Part of a springy hip or ankle joint in an exoskeleton: the outboard side of the link that the joint drives. Datum: joint axis, link along −Y, Z outward, in mm.

- Axle 12 mm. The part also spaces two bearings' inner rings, 15.8 across, which end at Z 15.5 and 23.5.
- It runs between a lever at Z 16.5 and a side plate at Z 22.5.
- A 6 mm pin on the lever, 24 below the axis, may travel 10° each way and then stops.
- End block, 34 wide, from Y −64.5 to −90 against Z 17: M4 screws at (±11.5, −73), (±11.5, −84.5); 4 mm dowel at (−5.4, −68.5).
- Winding shaft, 9.85 across, at (0, −80).
- Read head 11.8 × 7.8, its corners rounded to 1.6, at (0, −42) looks through to the lever; M3 screw at (−11, −42).
- Pawl on an M4 screw at (8.5, −60).
- Load: 445 N sideways, 57 below the axis.
- 8 a year.

A 5 mm plate fits between lever and side plate with 0.5 mm to each. It is milled from 7075-T6, 34 mm wide like the end block.

Round the axle, a land of 15.4 mm stands 1.5 mm proud on both faces. It touches only the bearings' inner rings, so the cheek is its own spacer and turns with the axle.

The limit is an arc slot, 6.4 mm wide, on a 24 mm radius. Its end centres lie at 9.5°, and the pin's 0.2 mm of play at each end makes up the 10°.

At the read head's window and the screw hole beside it, 445 N × 42 mm = 18.7 N m acts on about 720 mm³, which gives 26 MPa, so the window needs no rim.

The end screws are countersunk from outside, which leaves the face flat for the ratchet and pawl. Sensor and pawl screws have threads in the cheek, because nuts behind it would foul the lever. The shaft's bore is reamed to 10 mm.

CAD program (CadQuery, mm):

```python
"""Outer cheek of hip and ankle. Carries ratchet, pawl and deflection sensor."""

import math
import cadquery as cq

CLEAR = {3: 3.4, 4: 4.5, 5: 5.5, 6: 6.6}
SINK_D = 9.2
LEAD_IN, POCKET_R = 0.3, 1.6
LEVER_IN, LEVER_T = 12.5, 4
LINK_GAP = 0.5
CHEEK_T = 5
LEVER_OUT = LEVER_IN + LEVER_T
CHEEK_IN = LEVER_OUT + LINK_GAP
CHEEK_OUT = CHEEK_IN + CHEEK_T
PLATE_IN = CHEEK_OUT + LINK_GAP
AXLE_D, SHOULDER_T, HUB_R = 12, 1, 17
PLATE_BEARING = PLATE_IN + SHOULDER_T
LAND_IN = LEVER_OUT - SHOULDER_T
LAND_D = 15.4  # bears on an inner ring only
ROLLER_PIN = 4
ROLLER_X = 5.4
LIMIT_R = 24
LIMIT_PIN = 6
LIMIT_SLOT = 6.4
SENSOR_Y = -42
END_BOTTOM = -90
END_SCREWS = [(-11.5, -73), (11.5, -84.5), (11.5, -73), (-11.5, -84.5)]
GUIDE_ROLLERS = [(-ROLLER_X, -68.5), (ROLLER_X, -68.5)]
CHEEK_CORNER = 5.5
SPOOL_Y = -80
SPOOL_D = 10
PAWL_AT = (8.5, -60)
SENSOR_WINDOW = (12, 8)
SENSOR_SCREW = (-11, SENSOR_Y)
GIVE = 10


def polar(radius, angle):
    return radius * math.cos(math.radians(angle)), radius * math.sin(math.radians(angle))


def level(z):
    return cq.Workplane("XY", origin=(0, 0, z))


def reamed(body, diameter, at, z):
    """A through hole with a lead-in at the place where it starts."""
    return body.copyWorkplane(level(z)).pushPoints([at]).cskHole(diameter, diameter + 2 * LEAD_IN, 90)


cheek = (
    level(CHEEK_IN)
    .moveTo(HUB_R, 0)
    .threePointArc((0, HUB_R), (-HUB_R, 0))
    .lineTo(-HUB_R, END_BOTTOM)
    .lineTo(HUB_R, END_BOTTOM)
    .close()
    .extrude(CHEEK_T)
    .edges("|Z")
    .edges("<Y")
    .fillet(CHEEK_CORNER)
)

limit = GIVE - math.degrees((LIMIT_SLOT - LIMIT_PIN) / 2 / LIMIT_R)
first, last = 270 - limit, 270 + limit
inner, outer = LIMIT_R - LIMIT_SLOT / 2, LIMIT_R + LIMIT_SLOT / 2
limit_slot = (
    level(CHEEK_IN)
    .moveTo(*polar(outer, first))
    .threePointArc(polar(outer, 270), polar(outer, last))
    .threePointArc(
        tuple(a + b for a, b in zip(polar(LIMIT_R, last), polar(LIMIT_SLOT / 2, last + 90))),
        polar(inner, last),
    )
    .threePointArc(polar(inner, 270), polar(inner, first))
    .threePointArc(
        tuple(a + b for a, b in zip(polar(LIMIT_R, first), polar(LIMIT_SLOT / 2, first - 90))),
        polar(outer, first),
    )
    .close()
    .extrude(CHEEK_T)
)

sensor_window = (
    cq.Workplane("XY", origin=(0, SENSOR_Y, CHEEK_IN))
    .rect(*SENSOR_WINDOW)
    .extrude(CHEEK_T)
    .edges("|Z")
    .fillet(POCKET_R)
)

# The lands are the spacers of the axle's stack.
lands = level(LAND_IN).circle(LAND_D / 2).extrude(PLATE_BEARING - LAND_IN)

cheek = cheek.cut(limit_slot).cut(sensor_window).union(lands)
cheek = reamed(cheek, AXLE_D, (0, 0), PLATE_BEARING)
cheek = reamed(cheek, SPOOL_D, (0, SPOOL_Y), CHEEK_OUT)

result = (
    cheek.copyWorkplane(level(CHEEK_OUT))
    .pushPoints(END_SCREWS)
    .cskHole(CLEAR[4], SINK_D, 90)
    .copyWorkplane(level(CHEEK_OUT))
    .pushPoints([GUIDE_ROLLERS[0]])
    .hole(ROLLER_PIN)
    .copyWorkplane(level(CHEEK_OUT))
    .pushPoints([SENSOR_SCREW])
    .hole(3)
    .copyWorkplane(level(CHEEK_OUT))
    .pushPoints([PAWL_AT])
    .hole(4)
)
```
